- Body of two hand valves in a pipette controller. At rest each vents a pump line and shuts off the pipette. A press shuts the vent within 2 mm, then joins the lines.
- Valves: parallel, 24 mm apart, the upper one 2.5 mm further forward. Distances count from each button's resting face.
- Stem: 4.5 mm, end at 27, 10 mm of travel; 3 x 1 O-ring at 23.8 in a 3.05 mm groove.
- Needle: 1.97 mm, a close fit for metering; 2 x 1 O-ring at 42.65; 4.2 mm spring behind it.
- Button spring: 8.4 mm across, bearing at 24.
- Button: hollow, at least 11.6 mm inside where it slides over the barrel's front end.
- Case: its ribs clasp the barrels in 8.7 mm saddles just ahead of the back plate, and stand 0.1 mm behind the lid to take the thrust.
- Lid: closes the back, 52.5 from the lower button's face, airtight; its plug is 6.8 mm wide and 0.8 mm deep.
- Hoses 4 x 2.5 mm: two down to the pump, one up to the head.
- Thrust 10 N; suction and pressure up to 30 kPa.
- 30,000 a year.

O-rings slide here all day, so I take acetal, moulded, with only the critical holes machined.

Each barrel is 8.6 mm outside with a 4.8 mm bore, which squeezes the stem's ring 12%. The bore starts as a 5.7 mm mouth that narrows over 1.7 mm. At rest the ring stands loose at its entrance and air escapes; by 1.9 mm it has sealed. A floor at 37 stops the stem. The pump's port lies beyond the floor, where no ring reaches it.

The jet is moulded at 1.7 mm and reamed to 2.0 mm, since the needle leaves only 0.015 mm a side. A cone of 30 degrees a side behind it seats the needle's ring.

A 3 mm wide gallery joins both valves to the upper nipple. Round it, a recess 6.4 mm wide makes the lid's plug 0.2 mm tight a side for an ultrasonic weld, with 0.2 mm of depth spare for flash. The two lower nipples slant apart so their hoses clear each other, and their bores are drilled.

The model, in OpenSCAD:

```openscad
// Valve block.

$fn = 96;
eps = 0.01;

DRAFT = 0.6;
// for hose 4 x 2.5
NIPPLE_D = 2.7;
BARB_D = 3.25;
BARB_LONG = 2.2;
NIPPLE_BORE = 1.3;
NIPPLE_LONG = 5.5;
BUTTON_PITCH = 24;
STAGGER = 2.5;
FILL = [-STAGGER, 0, BUTTON_PITCH];
DRAIN = [0, 0, 0];
STROKE = 10;
STEM_END = 27;
BARREL_D = 8.6;
BORE_D = 4.8;
CONE_D = 5.7;
BARREL_START = 24;
MOUTH_LONG = 1.7;
PORT_Z = 37.6;
PORT_ROOM_D = 3.2;
JET_D = 2;
JET = [38.4, 41];
SEAT_ANGLE = 30;
REAR_D = 5.2;
VALVE_END = 55;
PLATE_THICK = 4;
PLATE_WIDE = 9;
GALLERY_WIDE = 3;
GALLERY_DEEP = 2.8;
WELD_WIDE = 6.4;
WELD_DEEP = 0.8;
BLOCK_END = VALVE_END - STAGGER;
// suction, pressure, pipette: [position, tilt about x, then about the turned y]
PORTS = [[[PORT_Z - STAGGER, 0, BUTTON_PITCH], 155, 6],
         [[PORT_Z, 0, 0], -156, -4],
         [[BLOCK_END - PLATE_THICK / 2, 0, BUTTON_PITCH], 0, 0]];
PORT_ROOT = 4.6;
SPRING_D = 8.4;
CUP_D = 10.8;
CUP_DEEP = 1.4;

// Places a part made along z on both valves' axes.
module at_valves() {
    for (valve = [FILL, DRAIN])
        translate(valve) rotate([0, 90, 0]) children();
}

// Places a part made along z on a port's axis.
module at_port(port) {
    translate(port[0]) rotate([port[1], 0, 0]) rotate([0, port[2], 0]) children();
}

// A solid of revolution about z from [radius, z] corners.
module turned(points) {
    rotate_extrude() polygon(points);
}

// A barbed hose nipple along z, its root sunk into what carries it.
module nipple(sunk) {
    r = NIPPLE_D / 2;
    barb = NIPPLE_LONG - BARB_LONG;
    turned([[0, -sunk], [r + 0.2, -sunk], [r, barb], [BARB_D / 2, barb],
            [BARB_D / 2, barb + 0.3], [r - 0.15, NIPPLE_LONG], [0, NIPPLE_LONG]]);
}

// A nipple's moulded bore along z, from `sunk` behind its root.
module duct(sunk) {
    r = (NIPPLE_BORE - 0.3) / 2;
    high = sunk + NIPPLE_LONG + eps;
    translate([0, 0, -sunk]) cylinder(h = high, r1 = r, r2 = r + high * tan(DRAFT));
}

// Vent mouth with a 15 degree lead-in, sealing bore, the floor that stops the stem,
// and the port's room, which no ring reaches.
module stem_bore() {
    r = BORE_D / 2;
    floor_z = STEM_END + STROKE;
    turned([[0, BARREL_START - eps], [CONE_D / 2, BARREL_START - eps], [CONE_D / 2, BARREL_START],
            [r, BARREL_START + MOUTH_LONG], [r, floor_z],
            [PORT_ROOM_D / 2, floor_z], [PORT_ROOM_D / 2, JET[0]], [0, JET[0]]]);
}

// The jet, the seat's cone and the spring's room.
module needle_bore() {
    cone_end = JET[1] + (REAR_D - JET_D) / 2 / tan(SEAT_ANGLE);
    turned([[0, JET[0] - eps], [JET_D / 2, JET[0] - eps], [JET_D / 2, JET[1]], [REAR_D / 2, cone_end],
            [REAR_D / 2 + 0.12, VALVE_END], [REAR_D / 2 + 0.12, VALVE_END + eps], [0, VALVE_END + eps]]);
}

// A slot across both valves, from `thick` below the block's end to `over` above it.
module valve_plate(wide, thick, over = 0) {
    translate([BLOCK_END - thick, 0, 0])
        rotate([90, 0, 90])
            linear_extrude(thick + over)
                hull()
                    for (y = [0, BUTTON_PITCH])
                        translate([0, y]) circle(d = wide);
}

// The passage from both needles to the pipette's port, and the lid's seat over it.
module gallery() {
    valve_plate(GALLERY_WIDE, GALLERY_DEEP, eps);
    valve_plate(WELD_WIDE, WELD_DEEP + 0.2, eps);
}

module pipette_duct() {
    at_port(PORTS[2]) translate([0, 0, PORT_ROOT]) duct(PORT_ROOT - 2);
}

// A barrel with the cup that centres the spring.
module barrel() {
    seat = SPRING_D / 2 + 0.2;
    translate([0, 0, BARREL_START]) {
        cylinder(h = BLOCK_END - BARREL_START, d = BARREL_D);
        turned([[0, 0], [seat, 0], [seat + 0.1, -CUP_DEEP], [CUP_D / 2, -CUP_DEEP],
                [CUP_D / 2, 1.2], [0, 1.2]]);
    }
}

module valve_block() {
    difference() {
        union() {
            valve_plate(PLATE_WIDE, PLATE_THICK);
            at_valves() barrel();
            for (port = PORTS)
                at_port(port) translate([0, 0, PORT_ROOT]) nipple(1.2);
        }
        at_valves() {
            stem_bore();
            needle_bore();
        }
        gallery();
        pipette_duct();
        for (i = [0, 1])
            at_port(PORTS[i]) cylinder(h = PORT_ROOT + NIPPLE_LONG + eps, d = NIPPLE_BORE);
    }
}

valve_block();
```
